The operator of a high-voltage cabinet has to follow a fixed order when isolating it. That order must be readable right beside the handle, for as long as the cabinet lasts. Design the plate that bears the text.

It goes on a flat, polished stainless panel. From the axis of the handle's hub, the panel reaches 238 mm to the right and 92 mm up. The turning hub sweeps a radius of 66 mm. Below, a selector's scale begins 54 mm under the axis. The space between these is yours. The panel must not be drilled for the plate, because a mechanism runs behind it. There is no load beyond wiping. The cabinet stands indoors, with occasional condensation. One per cabinet, 400 a year.

Text that is wiped for decades should be cut in, not printed on. Acrylic engraving sheet takes lettering by engraving, does not mind damp, and a laser cuts the outline without a tool.

The free field is 238 - 66 = 172 mm wide and 92 + 54 = 146 mm high. I make the plate 114 x 102 mm. Placed with its centre 170 mm to the right of the hub and 33 mm above it, it stays 11 mm inside the panel's right edge and 8 mm under the top edge. It also keeps 47 mm from the hub's sweep and 36 mm from the scale.

As the panel may not be drilled, the plate is glued on. At 1 mm it lies almost flush. The corners are rounded to 1 mm, and have no screw holes. The panel has none to match, and holes in the plate would tempt a fitter to drill on through them into the mechanism.

A blank plate would miss its main need, so the isolating order is part of the model. It is engraved in capitals 4 mm high, which read well at arm's length. Inside a 5 mm margin the height is 102 - 10 = 92 mm, enough for 13 lines at a pitch of 7 mm. The text has 11 lines, and takes 10 x 7 + 4 = 74 mm. Each letter is 3 mm wide, in strokes of at least 0.5 mm, and the next one begins 4 mm further on. The longest line has 24 places and takes 23 x 4 + 3 = 95 mm, and 114 - 10 = 104 mm are free. The cut is 0.3 mm deep, through the sheet's white face into a dark core, and leaves 0.7 mm under it.

The order follows the cabinet's interlock. The selector moves only while the contactor is open and the cable dead, and the handle only with the selector at isolate. In service, the contactor is closed and opened once, which discharges the cable through the earthed disconnector. The contactor then stands open, so the cable must still be tested and earthed before anyone touches it. The busbars stay live, and the last line says so.

CAD program (OpenSCAD, mm):

```openscad
// Instruction plate, about its own centre, with its back on z = 0.
// That centre lies 170 to the right of the hub's axis and 33 above it.

$fn = 96;

LABEL_T = 1;
INSTRUCTION_PLATE = [114, 102];
MARGIN = 5;
LETTER = [3, 4];
LETTER_PITCH = 4;
LINE_PITCH = 7;
STROKE = 0.5;
ENGRAVED = 0.3;  // through the white face into the dark core
ORDER = [
    "TO ISOLATE AND EARTH",
    "1 PRESS STOP: GREEN LAMP",
    "2 SELECTOR TO ISOLATE",
    "3 TURN HANDLE DOWN",
    "4 SELECTOR TO SERVICE",
    "5 MODE SWITCH TO LOCAL",
    "6 PRESS START: RED LAMP",
    "7 PRESS STOP: GREEN LAMP",
    "8 OPEN DOOR",
    "9 TEST AND EARTH CABLE",
    "BUSBARS STAY LIVE"
];
// Strokes through the points of a grid: 36 lies in column 3 of 1 to 5, and in row 6 of 0 to 6.
LETTERS = [
    ["A", [[10, 36, 50], [22, 42]]],
    ["B", [[10, 16, 46, 55, 54, 43, 13], [43, 52, 51, 40, 10]]],
    ["C", [[55, 46, 26, 15, 11, 20, 40, 51]]],
    ["D", [[10, 16, 36, 54, 52, 30, 10]]],
    ["E", [[56, 16, 10, 50], [13, 43]]],
    ["G", [[55, 46, 26, 15, 11, 20, 40, 51, 53, 33]]],
    ["H", [[10, 16], [50, 56], [13, 53]]],
    ["I", [[30, 36]]],
    ["L", [[16, 10, 50]]],
    ["M", [[10, 16, 33, 56, 50]]],
    ["N", [[10, 16, 50, 56]]],
    ["O", [[20, 11, 15, 26, 46, 55, 51, 40, 20]]],
    ["P", [[10, 16, 46, 55, 54, 43, 13]]],
    ["R", [[10, 16, 46, 55, 54, 43, 13], [33, 50]]],
    ["S", [[56, 26, 15, 14, 23, 43, 52, 51, 40, 10]]],
    ["T", [[16, 56], [36, 30]]],
    ["U", [[16, 11, 20, 40, 51, 56]]],
    ["V", [[16, 30, 56]]],
    ["W", [[16, 20, 34, 40, 56]]],
    ["Y", [[16, 33, 56], [33, 30]]],
    ["1", [[25, 36, 30], [20, 40]]],
    ["2", [[15, 26, 46, 55, 54, 10, 50]]],
    ["3", [[15, 26, 46, 55, 54, 43, 33], [43, 52, 51, 40, 20, 11]]],
    ["4", [[40, 46, 12, 52]]],
    ["5", [[56, 16, 13, 43, 52, 51, 40, 20, 11]]],
    ["6", [[55, 46, 26, 15, 11, 20, 40, 51, 52, 43, 13]]],
    ["7", [[16, 56, 20]]],
    ["8", [[23, 14, 15, 26, 46, 55, 54, 43, 23, 12, 11, 20, 40, 51, 52, 43]]],
    ["9", [[11, 20, 40, 51, 55, 46, 26, 15, 14, 23, 53]]],
    [":", [[31, 31], [34, 34]]]
];
eps = 0.01;

module plate(size, t, radius = 1) {
    linear_extrude(t)
        offset(r = radius)
            square([size[0] - 2 * radius, size[1] - 2 * radius], center = true);
}

function grid_point(p) = [(floor(p / 10) - 1) * (LETTER[0] - STROKE) / 4, (p % 10) * (LETTER[1] - STROKE) / 6];

module letter(strokes) {
    for (way = strokes)
        for (k = [1 : len(way) - 1])
            hull() {
                translate(grid_point(way[k - 1])) square(STROKE);
                translate(grid_point(way[k])) square(STROKE);
            }
}

// Lines from the left margin, centred in height.
module engraving(lines, t, depth) {
    translate([0, 0, t - depth])
        linear_extrude(depth + eps)
            for (k = [0 : len(lines) - 1])
                translate([MARGIN - INSTRUCTION_PLATE[0] / 2, ((len(lines) - 1) / 2 - k) * LINE_PITCH - LETTER[1] / 2])
                    for (i = [0 : len(lines[k]) - 1])
                        for (entry = LETTERS)
                            if (entry[0] == lines[k][i])
                                translate([i * LETTER_PITCH, 0])
                                    letter(entry[1]);
}

difference() {
    plate(INSTRUCTION_PLATE, LABEL_T);
    engraving(ORDER, LABEL_T, ENGRAVED);
}
```
